Datum: x from the housing's centre plane, y down from the outside of its top cover, z from mid-length.

- Job: closes one long side of a floor-mounted 12.2 kg resistor and carries half its weight.
- Floor: at y = 246; M8 bolts at x = −135, z = ±190, each pitch within 1 mm.
- Two M12 rods cross it at y = 111, z = 175 and −123, with a nut on each side; its outer face is at x = −125.
- Cover: rests on it at y = 1 and z = ±239.9. ST3.9 tapping screws at x = −120: on top at z = 0 and ±195, on both ends at y = 45.9 and 203.4.
- Bottom guard: bears upward against it at y = 236; ST3.9 screws at x = −107, z = ±226.
- Indoors, warm, bonded to earth through its fixings.
- 1,000 a year.

One piece of sheet can meet the floor, the cover and the guard if its edges are folded. I take 1.5 mm galvanised steel, laser-cut and bent: 1,000 a year doesn't call for a press tool, and bare zinc bonds at every screw.

Lips 10 mm wide run along the top and both ends, under the cover's screws, and stiffen the web. All screws cut their own threads in 3.1 mm holes, so no nuts are needed inside. Slots 2 mm wide part the top lip from the end lips, so that the bends don't tear into each other.

A 24 mm flange turns outward at the floor. Its slots, 14 × 10.5 mm, lie crosswise and accept a bolt from x = −134 to −140, which covers the pitch error. The guard screws sit on two tabs, 16 mm wide, folded inward from the end lips. The rod holes are 13 mm. Every bend has the same 1.5 mm inside radius, so one brake tool does them all.

CAD program (CadQuery, mm):

```python
"""Side plate."""

from math import copysign, pi, sqrt
import cadquery as cq

SIDES = (-1, 1)
BEND_K = 0.38
BEND_GAIN = 4 - pi / 2 * (1 + BEND_K)  # outside sizes less flat length, in thicknesses, at an inside radius of one thickness
COVER_T = 1
MESH_PITCH = 7.5
COLUMNS, FACE_PITCHES, END_PITCHES = 33, 64, 32
LENGTH = FACE_PITCHES * MESH_PITCH + BEND_GAIN * COVER_T
COVER_DEPTH = END_PITCHES * MESH_PITCH + BEND_GAIN * COVER_T
PILOT = 3.1
SCREW_X = (COLUMNS - 1) / 2 * MESH_PITCH
FACE_SCREWS_Z = [row * MESH_PITCH for row in (-26, 0, 26)]
END_SCREWS_Y = [COVER_DEPTH / 2 + row * MESH_PITCH for row in (-10, 11)]
T = 1.5
WIDTH, HEIGHT = 250, 246
OUTER_X, INNER_X, END_Z = WIDTH / 2, WIDTH / 2 - T, LENGTH / 2 - COVER_T
LIP, LIP_START, LIP_END, EAR_Z = 10, 16, 233, 238.5
RELIEF_W, RELIEF_Z = 2, 235
FLANGE_W, FLANGE_L, FLANGE_R = 24, 456, 5
FIX_X, FIX_PITCH, FIX_SLOT = 137, 380, (14, 10.5)  # the slots take M8 bolts on 380 x 270
SPARE_D, SPARE_HOLES = 4.5, [(213, -182), (222, -204)]
TAB_X, TAB_W, TAB_L, TAB_Y, TAB_SCREW_Z = 107, 16, 22, 236, 226  # tabs that carry the guard
ROD_HOLE = 13
ROD_Y, ROD_PITCH, PACK_Z = 111, 298, 26
RODS_Z = [PACK_Z + s * ROD_PITCH / 2 for s in SIDES]


def bend(plane, corner, legs, span, t=T):
    """A right-angle bend in sheet: its outside corner and signed legs in the plane, and its span along the normal."""
    a, b = legs
    u, v = copysign(t, a), copysign(t, b)
    c = sqrt(0.5)
    return (
        cq.Workplane(plane)
        .workplane(offset=min(span))
        .center(*corner)
        .moveTo(a, 0)
        .lineTo(2 * u, 0)
        .threePointArc((2 * u * (1 - c), 2 * v * (1 - c)), (0, 2 * v))
        .lineTo(0, b)
        .lineTo(u, b)
        .lineTo(u, 2 * v)
        .threePointArc((u * (2 - c), v * (2 - c)), (2 * u, v))
        .lineTo(a, v)
        .close()
        .extrude(max(span) - min(span))
    )


def housing_plate():
    """What both side plates have in common, on the +x side."""
    long_lip = bend("XY", (OUTER_X, COVER_T), (-LIP, LIP_START - RELIEF_W - COVER_T), (0, EAR_Z))
    flange = bend("XY", (INNER_X, HEIGHT), (FLANGE_W + T, LIP_END - HEIGHT), (0, FLANGE_L / 2))  # mounting flange
    flange = flange.edges("|Y").edges(">X").edges(">Z").fillet(FLANGE_R)
    web = bend("ZX", (END_Z, OUTER_X), (-END_Z, -LIP), (LIP_START, LIP_END))  # web and end lip
    relief = (  # web up to the relief between the lips
        cq.Workplane("YZ", origin=(INNER_X, 0, 0))
        .moveTo(LIP_START - RELIEF_W, 0)
        .lineTo(LIP_START, 0)
        .lineTo(LIP_START, RELIEF_Z + RELIEF_W / 2)
        .threePointArc(
            (LIP_START - RELIEF_W / 2, RELIEF_Z),
            (LIP_START - RELIEF_W, RELIEF_Z + RELIEF_W / 2),
        )
        .close()
        .extrude(T)
    )
    tab = bend("YZ", (TAB_Y, END_Z), (-TAB_L, -TAB_L), (TAB_X - TAB_W / 2, TAB_X + TAB_W / 2))
    plate = web.union(relief).union(long_lip).union(flange).union(tab)

    plate = (
        plate.copyWorkplane(cq.Workplane("XZ", origin=(0, HEIGHT, 0)))
        .moveTo(FIX_X, FIX_PITCH / 2)
        .slot2D(*FIX_SLOT)
        .moveTo(TAB_X, TAB_SCREW_Z)
        .circle(PILOT / 2)
        .cutBlind(HEIGHT - LIP_END)
    )
    plate = (
        plate.copyWorkplane(cq.Workplane("XY", origin=(0, 0, END_Z)))
        .pushPoints([(SCREW_X, y) for y in END_SCREWS_Y])
        .hole(PILOT, T)
    )
    plate = plate.mirror("XY", union=True)
    plate = (
        plate.copyWorkplane(cq.Workplane("XZ", origin=(0, COVER_T, 0)))
        .pushPoints([(SCREW_X, z) for z in FACE_SCREWS_Z])
        .hole(PILOT, T)
    )
    return (
        plate.copyWorkplane(cq.Workplane("YZ", origin=(INNER_X, 0, 0)))
        .pushPoints([(ROD_Y, z) for z in RODS_Z])
        .circle(ROD_HOLE / 2)
        .pushPoints(SPARE_HOLES)
        .circle(SPARE_D / 2)
        .cutBlind(T)
    )


result = housing_plate().mirror("YZ")
```
